A desktop robot's round deck, 72 mm in radius, slides on round a mast, and so has a slot 12.4 mm wide from the mast to its rear rim. We need 100 covers a year that lie on the deck and keep fingers and pencils out of that slot. Measured from the deck's centre with the rear at +y, the mast is 12 mm across at y 8, M2 threads wait in the deck at (±11, 62), and a domed hood, oval in plan, stands on either side: its inner edge is at x ±6.8 beside y 14, and curves away from there to its back at (±36, 54).

The hoods decide the width. Between them there is 13.6 mm, and the slot takes 12.4 mm. A strip 13.2 mm wide overlaps the slot by 0.4 mm a side and still clears each hood by 0.2 mm.

There is no room for screws beside such a strip until the hoods have curved well away, and the deck's threads wait behind them. I therefore put a cross-piece of 29 × 7 mm at y 62, with 2.2 mm holes over the two threads.

The front end is hollowed to 12.4 mm diameter, which leaves 0.2 mm round the mast. The rear end follows the deck's 72 mm radius, so nothing sticks out at the rim.

It is a flat outline with two holes, routed from 2 mm polycarbonate sheet. The cutter rounds its four inside corners, which are drawn sharp.

CAD program (FreeCAD, mm):

```python
"""Slot cover. Closes the deck's slot behind the mast; origin at the deck's centre, on its top face"""

import FreeCAD as App
import Part
from FreeCAD import Vector

PLATE, PLATE_R = 2, 72
CLEAR_M2 = 2.2
MAST_Y = 8
TUBE_D = 12
HOOD_X = 36
STAND_Y = 31
STAND_PITCH = 33
MIC_Y = 37
MIC_PITCH = 24
COVER_W, COVER_Y, COVER_PITCH = 13.2, 62, 22  # strip over the deck's slot
GAP = 0.2


def deck_nuts():
    return [(x + s * pitch / 2, y) for x, y, pitch in ((HOOD_X, STAND_Y, STAND_PITCH), (-HOOD_X, MIC_Y, MIC_PITCH), (0, COVER_Y, COVER_PITCH)) for s in (1, -1)]


def slot(pitch, width, height, y):
    x, r = pitch / 2, width / 2
    a, b = Vector(-x, y - r, 0), Vector(x, y - r, 0)
    c, d = Vector(x, y + r, 0), Vector(-x, y + r, 0)
    wire = Part.Wire([
        Part.LineSegment(a, b).toShape(),
        Part.Arc(b, Vector(x + r, y, 0), c).toShape(),
        Part.LineSegment(c, d).toShape(),
        Part.Arc(d, Vector(-x - r, y, 0), a).toShape(),
    ])
    return Part.Face(wire).extrude(Vector(0, 0, height))


cover = Part.makeBox(COVER_W, PLATE_R, PLATE, Vector(-COVER_W / 2, MAST_Y + 4, 0))
cover = cover.fuse(slot(COVER_PITCH, 7, PLATE, COVER_Y)).removeSplitter()
cover = cover.common(Part.makeCylinder(PLATE_R, PLATE + 2, Vector(0, 0, -1)))

cuts = [Part.makeCylinder(TUBE_D / 2 + GAP, PLATE + 2, Vector(0, MAST_Y, -1))]
for x, y in deck_nuts()[4:]:
    cuts.append(Part.makeCylinder(CLEAR_M2 / 2, PLATE + 2, Vector(x, y, -1)))
cover = cover.cut(cuts).removeSplitter()

result = cover
Part.show(result)
```
